- Each eye of a toy robot shows four lit arcs, switched in groups. This part stops the light of one arc from showing in the next or leaking sideways.
- Datum: the eye's axis, on the front face of the circuit board. Four LEDs sit on the board round the axis, one per quarter.
- In front, 6.5 mm from the board, lies the flat back of a tinted light guide: a ring from 4.7 to 8.4 mm radius. Its lit arcs run from 5.5 to 7.6 mm radius, with 1.2 mm dark bridges between them, upright and level. The ring lies against the flat back of the black face window, which closes the ring's hole 7.7 mm from the board.
- The nearest wall of the head is 9.5 mm from the axis.
- No load beyond light clamping between board and guide; indoor temperatures.
- Needed: 200,000 a year, two per robot.

Four separate wells are needed between a flat board and a flat ring. I make them as one tube with a cross inside, moulded in black ABS, which blocks the light without paint.

The tube is 6.5 mm long and fills the space from board to guide. Its inner radius is 8.0 mm, outside the lit arcs, and the front edge still lies under the guide's rim, where it can be glued. The outer radius is 9.15 mm, 0.35 mm short of the head's wall.

The cross is 1.2 mm thick at the board, like the dark bridges it stands behind, so it shades none of the arcs. Cross and tube taper slightly toward the guide, so the part leaves the mould in one straight pull, without slides.

In the middle, out to 4.5 mm from the axis, the cross rises another 1.1 mm into the guide's hole, with the same taper. If it ended level with the guide's back, light would pass over it from well to well through a gap 1.2 mm high, under the window. The rise leaves 0.1 mm to the window and 0.2 mm to the guide.

The model, in FreeCAD:

```python
"""Light mask. Four wells behind an eye, one for each LED; it stands on the board and holds the light guide in the window."""

import math
import FreeCAD as App
import Part
from FreeCAD import Vector

PIN_DRAFT = 0.6
BOARD_T = 1.2
FACE_W = 23.5
WINDOW_T = 1.6
FACE_BOARD_W = 13
EYE_R = (5.5, 7.6)
EYE_BRIDGE = 1.2


def tan(degrees):
    return math.tan(math.radians(degrees))


def rect(u0, u1, v0, v1, w=0, inset=0):
    """A closed rectangle at height w, drawn in by inset."""
    u0, u1, v0, v1 = u0 + inset, u1 - inset, v0 + inset, v1 - inset
    return Part.makePolygon([Vector(u0, v0, w), Vector(u1, v0, w), Vector(u1, v1, w), Vector(u0, v1, w), Vector(u0, v0, w)])


MASK_W, GUIDE_T = FACE_W - WINDOW_T, 1.2  # the window's back; the light guides' flange

depth, r = MASK_W - GUIDE_T - FACE_BOARD_W - BOARD_T, EYE_R[1] + 0.4
rise, reach = GUIDE_T - 0.1, EYE_R[0] - 1  # of the cross in the guide's hole: 0.1 short of the window, 0.2 short of the guide

ring = Part.makeCone(r + 1.15, r + 1.08, depth).cut(Part.makeCone(r, r + 0.07, depth))

sides = (-r - 0.5, r + 0.5, -EYE_BRIDGE / 2, EYE_BRIDGE / 2)
top = depth + rise
bar = Part.makeLoft([rect(*sides), rect(*sides, top, top * tan(PIN_DRAFT))], True, True)
bars = [bar.rotated(Vector(0, 0, 0), Vector(0, 0, 1), angle) for angle in (0, 90)]
mask = ring.multiFuse(bars).removeSplitter()

# room for the guide
base = Vector(0, 0, depth)
room = Part.makeCylinder(r + 2, 2, base).cut(Part.makeCone(reach, reach - 2 * tan(PIN_DRAFT), 2, base))
mask = mask.cut(room).removeSplitter()

result = mask
Part.show(result)
```
